- Second pivot of a robot wrist, opposite its main bearing. The wrist turns ±140° in a fork.
- Motor leads, a bundle of about 5.5 mm, must get through this pivot into the wrist. Outside they coil round the axis and have to be anchored to the wrist.
- From the wrist body's side face, going outward:
  - the body has an 18 mm bore through its 9.4 mm wall, into the motor's room; a groove for the leads, 11 mm wide, thins that wall to 5.4 on one side of the bore
  - a sealed ball bearing 20 x 32 x 7 lies from 4 to 11; its outer ring may float in the fork
  - a cover closes the space at 27
  - the coil needs the room beyond 14 mm radius, up to the wall at 27 mm
- The pivot is put in from the cover's side, with the wrist already in the fork.
- Radial load: 860 N at peak.
- Number needed: 100 a year.

Bearing seat, cable way and anchor lie on one axis, so they become one hollow piece of C45, turned from bar and blackened.

An 18.04 end is pressed 8 mm into the wrist; at the groove only 5.4 mm of wall grips it. The 20.01 seat follows, and a 23 mm shoulder pushes the bearing in with it from outside. The 14 mm bore leaves the leads ample room. Where the pivot leaves the wrist, 860 N at 7.5 mm bends an 18/14 tube: 6,450 / 363 mm³ = 18 MPa.

Beyond the bearing the piece widens to a 28 mm drum that ends 2 mm short of the cover. It is bored to 22 and milled open on one side, 4 mm off the axis. The leads come off the coil, are tied to the remaining wall through a 4 mm hole, and turn through the open side into the bore. That turn is tight, but it never flexes. The edges that the leads turn over are rounded to 1 mm: the mouth of the 14 mm bore inside the drum, on the lathe, and the milled edges of the drum's wall, by the path of the mill. Left sharp, they can cut the insulation.

CAD program (FreeCAD, mm):

```python
"""Trunnion. Z runs outward along the pivot's axis from the wrist's middle; the wrist's side face is at Z = 32."""

import math
import FreeCAD as App
import Part
from FreeCAD import Vector

LEAD_IN = 0.5


def pressed(d):
    """A shaft for a hole of d: 0.2% over, 0.04 at most."""
    return d + round(min(0.002 * d, 0.04), 2)


def journal(d):
    """A shaft for a bearing's inner ring, k5."""
    return d + (0.01 if d > 18 else 0.005)


CABLE_SIDE = 59
CABLE_FLOOR = 43
WRIST_HALF = 32


def outline(corners):
    """A face from corners (u, v) or (u, v, radius)."""
    turns = []
    for before, corner, after in zip(corners[-1:] + corners[:-1], corners, corners[1:] + corners[:1]):
        here, r = Vector(*corner[:2]), corner[2] if len(corner) > 2 else 0
        if not r:
            turns.append([here])
            continue
        a = (Vector(*before[:2]) - here).normalize()
        b = (Vector(*after[:2]) - here).normalize()
        half = a.getAngle(b) / 2
        turns.append([here + a * (r / math.tan(half)), here + (a + b).normalize() * (r / math.sin(half) - r), here + b * (r / math.tan(half))])
    edges = []
    for turn, following in zip(turns, turns[1:] + turns[:1]):
        if len(turn) == 3:
            edges.append(Part.Arc(*turn).toShape())
        if (following[0] - turn[-1]).Length > 1e-6:
            edges.append(Part.LineSegment(turn[-1], following[0]).toShape())
    return Part.Face(Part.Wire(edges))


def turned(profile):
    """Revolves corners (radius, level)."""
    # Drawn on the -X side, so that the seam falls where the drum is milled open
    points = [Vector(-r, 0, z) for r, z in profile]
    face = Part.Face(Part.makePolygon(points + points[:1]))
    return face.revolve(Vector(0, 0, 0), Vector(0, 0, 1), 360)


def chamfered(profile, *corners, size=LEAD_IN):
    """The profile with those corners broken."""
    result = []
    for k, corner in enumerate(profile):
        if k not in corners:
            result.append(corner)
            continue
        here = Vector(*corner)
        for end in (profile[k - 1], profile[(k + 1) % len(profile)]):
            p = here + (Vector(*end) - here).normalize() * size
            result.append((p.x, p.y))
    return result


def stepped(outside, inside):
    """Half a section from steps (diameter, from, to), with a lead-in at each end."""
    out = [(d / 2, z) for d, *ends in outside for z in ends]
    back = [(d / 2, z) for d, *ends in inside for z in ends][::-1]
    return chamfered(out + back, 0, len(out) - 1, len(out), len(out + back) - 1)


DRUM_D, DRUM_Y = 28, (CABLE_FLOOR + 3, CABLE_SIDE - 2)  # the half drum on the trunnion's end, to which the motor leads are tied
BORE_D = 14
TRUNNION = (
    [(pressed(18), 24, WRIST_HALF), (journal(20), WRIST_HALF, CABLE_FLOOR), (23, CABLE_FLOOR, CABLE_FLOOR + 1), (DRUM_D, CABLE_FLOOR + 1, DRUM_Y[1])],
    [(BORE_D, 24, DRUM_Y[0]), (22, *DRUM_Y)],
)
DRUM_FLAT = -4
LEAD_ROUND = 1  # on the edges that the leads turn over
# Half of what is milled off the drum; the other half mirrors it. Its rounded corners leave the wall's ends round
DRUM_OPENING = [(-2, 10.65), (DRUM_FLAT, 10.65, LEAD_ROUND), (DRUM_FLAT, 13.25, LEAD_ROUND), (-3, 13.75), (-3, DRUM_D), (-DRUM_D, DRUM_D)]

trunnion = turned(stepped(*TRUNNION))

opening = outline(DRUM_OPENING + [(x, -y, *r) for x, y, *r in DRUM_OPENING[::-1]])
opening.translate(Vector(0, 0, DRUM_Y[0]))
trunnion = trunnion.cut(opening.extrude(Vector(0, 0, DRUM_Y[1] - DRUM_Y[0]))).removeSplitter()

mouth = [
    e for e in trunnion.Edges
    if isinstance(e.Curve, Part.Circle)
    and abs(e.Curve.Radius - BORE_D / 2) < 1e-3
    and abs(e.Curve.Center.z - DRUM_Y[0]) < 1e-3
]
trunnion = trunnion.makeFillet(LEAD_ROUND, mouth)  # mouth of the 14 mm bore

drum_hole = Part.makeCylinder(4 / 2, 4, Vector(0, DRUM_D / 2, DRUM_Y[1] - 6), Vector(0, -1, 0))
trunnion = trunnion.cut(drum_hole).removeSplitter()

result = trunnion
Part.show(result)
```
